Clamps one copper cable, of 4 to 50 mm², against a fixed copper tail in a 100 A fuse disconnector.

Datum: the middle of the tail's front face, z forward.

- The tail is 18 mm wide and 1.6 thick. The cable lies behind it.
- An M8 x 1 screw stands on the tail at z 0; the underside of its head is at z 16. It turns but doesn't advance, so this part has to travel along it.
- The largest conductor is 9.2 mm across. The smallest has strands of 0.85 mm, which must still be gripped.
- Tightening torque 3.5 N m, about 2.2 kN of clamping force; cable pull 236 N.
- Guide ribs leave 25.6 mm across and 13.6 mm along the cable. The case stops it at z −13.8.
- Indoor air; 300,000 a year.

The part is a nut and a strap in one. I fold it from 2 mm C45 strip, then tap, harden and zinc plate it. That uses far less metal than cutting it from a block.

A single 2 mm roof would give only two turns of M8 x 1. The strip's ends overlap, so the tap goes through both layers and gives 4 mm: 2,200 N / (π x 7 x 4 mm²) = 25 MPa of shear in the thread.

Open, there are 10.2 mm behind the tail for the 9.2 mm conductor. The inside is 21 mm wide with corners of 3 mm radius. The 18 mm tail sinks into these corners until it is 0.4 mm off the floor, so single strands are still squeezed. At that point the roof reaches z 14.9, just short of the screw's head.

Three grooves across the floor, 0.2 mm deep and 4 mm apart, bite the strands against the pull. The cage is 13 mm long, to slide between its ribs.

The model, in FreeCAD:

```python
"""Terminal cage."""

import FreeCAD as App
import Part
from FreeCAD import Vector

COPPER = 1.6
CAGE, CAGE_BEND, CAGE_INSIDE, CAGE_LENGTH = 2, 3, 21, 13  # the tail sinks into the round corners until it is 0.4 off the floor
CAGE_OPENING = 10.2
ROOF_GAP = 1
SERRATION, SERRATION_DEPTH, SERRATION_PITCH = (10, 1), 0.2, 4
THREAD = 8
CAGE_X = (CAGE_INSIDE + CAGE) / 2
CAGE_FLOOR, INNER_ROOF = -COPPER - CAGE_OPENING - CAGE / 2, ROOF_GAP + CAGE / 2
OUTER_ROOF = INNER_ROOF + CAGE + 0.05
ROOF_END, CAGE_TOP = CAGE_INSIDE / 2 - CAGE_BEND, OUTER_ROOF + CAGE / 2
CAGE_LINE = [(ROOF_END, INNER_ROOF), (-CAGE_X, INNER_ROOF), (-CAGE_X, CAGE_FLOOR), (CAGE_X, CAGE_FLOOR),
             (CAGE_X, OUTER_ROOF), (-ROOF_END, OUTER_ROOF)]


def strip_side(points, radius, offset):
    """Edges of one side of the strip, offset outwards from a line of square bends that all turn the same way."""
    steps = [(b - a).normalize() for a, b in zip(points, points[1:])]
    start = points[0] - steps[1] * offset
    end = points[-1] + steps[-2] * offset
    edges, last = [], start
    for corner, before, after in zip(points[1:-1], steps, steps[1:]):
        centre = corner + (after - before) * radius
        bend = radius + offset
        first = centre - after * bend
        middle = centre + (before - after).normalize() * bend
        second = centre + before * bend
        edges.append(Part.LineSegment(last, first).toShape())
        edges.append(Part.Arc(first, middle, second).toShape())
        last = second
    edges.append(Part.LineSegment(last, end).toShape())
    return edges, start, end


def bent_strip(line, width, thickness, radius):
    points = [Vector(x, -width / 2, z) for x, z in line]
    outer, outer_start, outer_end = strip_side(points, radius + thickness / 2, thickness / 2)
    inner, inner_start, inner_end = strip_side(points, radius + thickness / 2, -thickness / 2)
    tail = Part.LineSegment(outer_end, inner_end).toShape()
    head = Part.LineSegment(inner_start, outer_start).toShape()
    outline = Part.Wire(outer + [tail] + inner[::-1] + [head])
    return Part.Face(outline).extrude(Vector(0, width, 0))


cage = bent_strip(CAGE_LINE, CAGE_LENGTH, CAGE, CAGE_BEND)

# M8 x 1 through both layers of the roof
cage = cage.cut(Part.makeCylinder(THREAD / 2, CAGE_TOP))

# grooves that bite the strands
for i in (-1, 0, 1):
    corner = Vector(-SERRATION[0] / 2, i * SERRATION_PITCH - SERRATION[1] / 2,
                    CAGE_FLOOR + CAGE / 2 - SERRATION_DEPTH)
    cage = cage.cut(Part.makeBox(SERRATION[0], SERRATION[1], SERRATION_DEPTH, corner))

result = cage
Part.show(result)
```
